- Drives a miniature encoder from a fixed gear, so that a robot knows its angle about the bar.
- Encoder shaft: 2 mm, round, standing 6.8 mm out of its threaded bushing. The bushing's end is the datum.
- Fixed gear: 64 teeth, module 0.5, 20 degree pressure angle; its teeth lie 0.5 to 3.0 mm from the datum, and the robot's play along the bar shifts them by up to 0.25 mm either way. Axes 20.5 mm apart.
- A claw swings past 7.3 mm from the datum.
- The two gears part whenever the robot leaves the bar, and meet again when it is hung up, at times tooth on tooth with about 1 N.
- Speed up to 400 rpm; the torque is only the encoder's friction.
- Must come off the shaft for service.
- Quantity: one a year.

The distance of 20.5 mm leaves 18 teeth for the pinion, with a 9 mm pitch circle. Torque is next to nothing, so brass does: it turns and hobs cleanly at this size.

The teeth are 3 mm wide against the gear's 2.5 mm. Set 0.3 mm off the bushing, they cover the gear with at least 0.2 mm over at both sides while the robot hangs in the middle of its play. At the end of the play up to 0.05 mm of the gear's width is left uncovered, which does no harm at this load. A 3.5 mm hub follows, which makes 6.5 mm in all, so pinion and shaft end 0.5 mm short of the claw. The hub is 7 mm across, below the 7.75 mm root circle, so the hob runs out over it freely.

An M2 cross hole through the hub takes a set screw that grips the plain 2 mm shaft. Hub, rim and bore come from one chucking to keep the teeth true to the shaft.

The part in FreeCAD (millimetres):

```python
"""Encoder pinion; z = 0 is the teeth's face toward the encoder, 0.3 mm off the bushing's end, and z points away from the encoder."""

import math
import FreeCAD as App
import Part
from FreeCAD import Vector

SMALL_SCREW = 2
EDGE = 0.3  # lead-in chamfer
FINE_MODULE = 0.5
ENCODER_TEETH = 18
ENCODER_SHAFT = 2
ENCODER_PINION_T, ENCODER_HUB_D, ENCODER_HUB = 3, 7, 3.5
BACKLASH = 0.03


def drum(d, z0, z1):
    """A round step on the z axis."""
    return Part.makeCylinder(d / 2, z1 - z0, Vector(0, 0, z0))


def rims(shape, *circles):
    """The round edges on the z axis, each given as (diameter, height)."""
    return [e for e in shape.Edges if isinstance(e.Curve, Part.Circle)
            and any(abs(2 * e.Curve.Radius - d) < 1e-3 and (e.Curve.Center - Vector(0, 0, z)).Length < 1e-3 for d, z in circles)]


def hole(at, along, d, depth):
    return Part.makeCylinder(d / 2, depth, at, along)


def teeth(module, count, shift=0.0):
    """A 20 degree involute spur gear's outline, with a tooth on +x."""
    pressure = math.radians(20)
    pitch = module * count / 2
    base, tip, root = pitch * math.cos(pressure), pitch + module * (1 + shift), pitch - module * (1.25 - shift)
    involute = lambda a: math.tan(a) - a
    half = lambda r: (math.pi / 2 + 2 * shift * math.tan(pressure) - BACKLASH / module) / count + involute(pressure) - involute(math.acos(min(base / r, 1)))
    point = lambda r, a: Vector(r * math.cos(a), r * math.sin(a), 0)
    radii = [root + (tip - root) * k / 5 for k in range(6)]
    step = 2 * math.pi / count
    rising, falling = Part.BSplineCurve(), Part.BSplineCurve()
    rising.interpolate([point(r, -half(r)) for r in radii])
    falling.interpolate([point(r, half(r)) for r in reversed(radii)])
    tooth = [
        rising.toShape(),
        Part.Arc(point(tip, -half(tip)), point(tip, 0), point(tip, half(tip))).toShape(),
        falling.toShape(),
        Part.Arc(point(root, half(root)), point(root, step / 2), point(root, step - half(root))).toShape(),
    ]
    return Part.Face(Part.Wire([e.rotated(Vector(0, 0, 0), Vector(0, 0, 1), k * 360 / count) for k in range(count) for e in tooth]))


ENCODER_PINION_L = ENCODER_PINION_T + ENCODER_HUB

pinion = teeth(FINE_MODULE, ENCODER_TEETH).extrude(Vector(0, 0, ENCODER_PINION_T))
pinion = pinion.fuse(drum(ENCODER_HUB_D, ENCODER_PINION_T, ENCODER_PINION_L)).removeSplitter()
pinion = pinion.cut(drum(ENCODER_SHAFT, 0, ENCODER_PINION_L)).removeSplitter()
pinion = pinion.makeChamfer(EDGE, rims(pinion, (ENCODER_HUB_D, ENCODER_PINION_L), (ENCODER_SHAFT, 0)))
pinion = pinion.cut(hole(Vector(-ENCODER_HUB_D, 0, ENCODER_PINION_T + ENCODER_HUB / 2), Vector(1, 0, 0), SMALL_SCREW, 2 * ENCODER_HUB_D))  # M2

result = pinion
Part.show(result)
```
